A swinging arm needs something solid to stop against in both directions. Your part crosses the gap between two fixed side plates under the arm's pivot and backs two rubber pads, one on each face.

The plates are 2 mm thick and 37 mm apart over their outer faces. Each has a slot 4.2 mm wide and 8.2 mm high that starts 23 mm below the pivot. Frame bars lie against the plates' outer faces and partly cover the slots. The pads are 9 mm wide and 15 mm high, start level with the slots and sit midway between the plates.

Blows reach 210 N on one pad and 125 N on the other, at mid-height. A coil spring sweeps past beside the pads, and its top comes up to 34 mm below the pivot. One machine a year, indoors.

The pads need 15 mm of backing, but the spring leaves only 11 mm of height beside them. That makes the part a T: a crossbar 8 mm high, which ends 31 mm below the pivot and so clears the spring by about 3 mm, and a stem 9 x 15 mm behind the pads.

Thickness comes from the blow. Each end carries 105 N, about 13 mm from the stem's edge. On a section 8 mm high and 4 mm thick that is 1365 / 21.3 = 64 MPa. In 2 mm sheet it would be 256 MPa, and stainless 304 would stay bent.

It is laser-cut from 4 mm plate and tumbled. At 36.8 mm long it fits between the frame bars, which keep it from wandering endways, and glue takes up the play in the slots. The end corners are chamfered by 0.6 mm to find the slots, and the inner corners are rounded by 1.5 mm.

CAD program (CadQuery, mm):

```python
"""Stop bar."""

import cadquery as cq

BAR = 10
CROSS_L = 60
SHEET = 1.5
CORNER_R = 1.5
LEG_X = (CROSS_L + BAR) / 2
TOP_X = LEG_X - BAR - SHEET
LEAD_IN = 0.3
CLEVIS_W = 2 * TOP_X - BAR  # over both side plates
STOP_T = 4
STOP_H = 8
STOP_PLAY = 0.2
PAD_W = 9
PAD_H = 15


def stop_bar(thickness):
    """A T whose stem backs the pads; y runs down from its upper edge. The frame bars shut its ends in."""
    stem = cq.Workplane("XY").box(PAD_W, PAD_H, thickness, centered=(True, False, False))
    inner_corners = cq.selectors.BoxSelector(
        (-PAD_W, STOP_H - 1, 0), (PAD_W, STOP_H + 1, thickness)
    )
    return (
        cq.Workplane("XY")
        .box(CLEVIS_W - STOP_PLAY, STOP_H, thickness, centered=(True, False, False))
        .edges("|Z")
        .chamfer(2 * LEAD_IN)
        .union(stem)
        .edges("|Z")
        .edges(inner_corners)
        .fillet(CORNER_R)
    )


result = stop_bar(STOP_T)
```
